Behind the rear top edge of a robot's 1 mm steel hood, a stop button and a power button, both for 22 mm holes, need sunken seats where nothing knocks them by accident. Measured from that edge, the hood's outside slopes 17 mm back over the first 21 mm down, drops upright to 58 mm down, then runs 26 mm forward over the next 47 mm; the stop button faces square out of the slope, centred 10.5 mm down, and the power button faces straight back, 67 mm down. The stop's head is 30 mm across and stands 22 mm off its seat, it must be easy to hit and its nut takes a tube spanner from behind; openings in the hood can be cut to suit, and 12 are needed a year. The robot's UV-C tubes stand above and ahead of that edge, and shine down on it.

Two pockets at different angles, fitted behind four sheet faces, would be a fiddly weldment. Printed in PA12 they are one piece, 92 mm wide, white like the hood.

Its outside follows the hood's inner faces with a 0.15 mm gap for adhesive. The stop's seat is 16 mm deep, so its head stands 6 mm proud of the slope: low enough to escape most knocks, high enough for a palm. That pocket widens from 54 mm at the bottom to 72 mm at the top and breaks through the top face, so a hand can come from above. The power button, which nobody needs in a hurry, sits 18 mm in from the line of the upright face.

The seats are 3 and 4 mm thick with 22.3 mm holes, and a 36 mm clearance behind the stop lets the spanner in. A hard push on the stop pulls at the glue, so the bond is to be tested.

The tubes shine into the stop's pocket. UV-C would make its 3 mm seat brittle if the PA12 were left bare, and a red emergency stop needs a yellow ground, not a white one. So before the pod is bonded in, the whole of that pocket except the 22.3 mm hole gets an opaque yellow coat of two-pack polyurethane paint, to be renewed when it chalks. The faces that take the adhesive are masked, so that the glue holds on the PA12 and not on paint.

The part in CadQuery (millimetres):

```python
"""Button pod. Both button pockets in one piece, bonded behind the hood.

Drawn where it sits in the robot: x = 0 is the middle, +y is forward and z = 0 is the floor. The hood's rear top edge lies at y = -261, z = 456.
"""

import math
import cadquery as cq

DECK_Z = 456
DECK_REAR_Y, REAR_Y, BACK_Y = -261, -278, -252
BAND_TOP_Z, RIDGE_Z = 435, 398
LIDAR_Z, SLOT_H = 340, 22
ROOF_Z = LIDAR_Z + SLOT_H / 2
SKIN = 1  # sheet thickness
BUTTON_HOLE = 22.3
STOP_Z = 445.5
STOP_DEPTH = 16
STOP_WALL = 3
STOP_POCKET = [(-27, -21), (27, -21), (36, 20), (-36, 20)]
POWER_Z, POWER_DEPTH, POWER_WALL, POD_W = 389, 18, 4, 92
POWER_POCKET = [(-16, -21), (16, -21), (26, -4), (26, 11), (14, 23), (-14, 23), (-26, 11), (-26, -4)]

# the hood's section at x = 0, as (y, z) lines from the deck down the rear
FACETS = {
    "deck": ((0, DECK_Z), (DECK_REAR_Y, DECK_Z)),
    "chamfer": ((DECK_REAR_Y, DECK_Z), (REAR_Y, BAND_TOP_Z)),
    "band": ((REAR_Y, BAND_TOP_Z), (REAR_Y, RIDGE_Z)),
    "tuck": ((REAR_Y, RIDGE_Z), (BACK_Y, ROOF_Z)),
}


def inset(name, depth):
    """The line of a facet, moved into the body: a point and a direction."""
    (ay, az), (by, bz) = FACETS[name]
    length = math.hypot(by - ay, bz - az)
    dy, dz = (by - ay) / length, (bz - az) / length
    return (ay - dz * depth, az + dy * depth), (dy, dz)


def meet(a, b):
    """The point in which two lines meet."""
    (py, pz), (dy, dz) = a
    (qy, qz), (ey, ez) = b
    t = ((qy - py) * ez - (qz - pz) * ey) / (dy * ez - dz * ey)
    return py + t * dy, pz + t * dz


STOP_Y = DECK_REAR_Y + (REAR_Y - DECK_REAR_Y) * (DECK_Z - STOP_Z) / (DECK_Z - BAND_TOP_Z)
STOP_FACE = cq.Plane(
    origin=(0, STOP_Y, STOP_Z),
    xDir=(1, 0, 0),
    normal=(0, REAR_Y - BACK_Y, 0) if DECK_Z == BAND_TOP_Z else (0, BAND_TOP_Z - DECK_Z, DECK_REAR_Y - REAR_Y),
) if False else cq.Plane(
    origin=(0, STOP_Y, STOP_Z),
    xDir=(1, 0, 0),
    normal=(0, BAND_TOP_Z - DECK_Z, DECK_REAR_Y - REAR_Y),
)
STOP_FLOOR = cq.Workplane(STOP_FACE).workplane(offset=-STOP_DEPTH).plane
POWER_FLOOR = cq.Workplane("XZ", origin=(0, REAR_Y + POWER_DEPTH, POWER_Z)).plane

skin = [inset(name, SKIN + 0.15) for name in ("deck", "chamfer", "band", "tuck")]
ring = [
    *skin,
    ((0, POWER_Z - 25), (1, 0)),
    inset("band", POWER_DEPTH + POWER_WALL),
    inset("chamfer", STOP_DEPTH + STOP_WALL),
]
profile = [meet(ring[k - 1], ring[k]) for k in range(len(ring))]
pod = cq.Workplane("YZ").polyline(profile).close().extrude(POD_W / 2, both=True)

# the stop's pocket is painted yellow, which also keeps UV-C off the PA12
for floor, shape in ((STOP_FLOOR, STOP_POCKET), (POWER_FLOOR, POWER_POCKET)):
    pod = pod.cut(cq.Workplane(floor).polyline(shape).close().extrude(30))

for floor in (STOP_FLOOR, POWER_FLOOR):
    pod = pod.cut(cq.Workplane(floor).circle(BUTTON_HOLE / 2).extrude(5 * POWER_WALL / 2, both=True))

# room for a tube spanner
pod = pod.cut(cq.Workplane(STOP_FLOOR).workplane(offset=-STOP_WALL).circle(18).extrude(-20))

result = pod
```
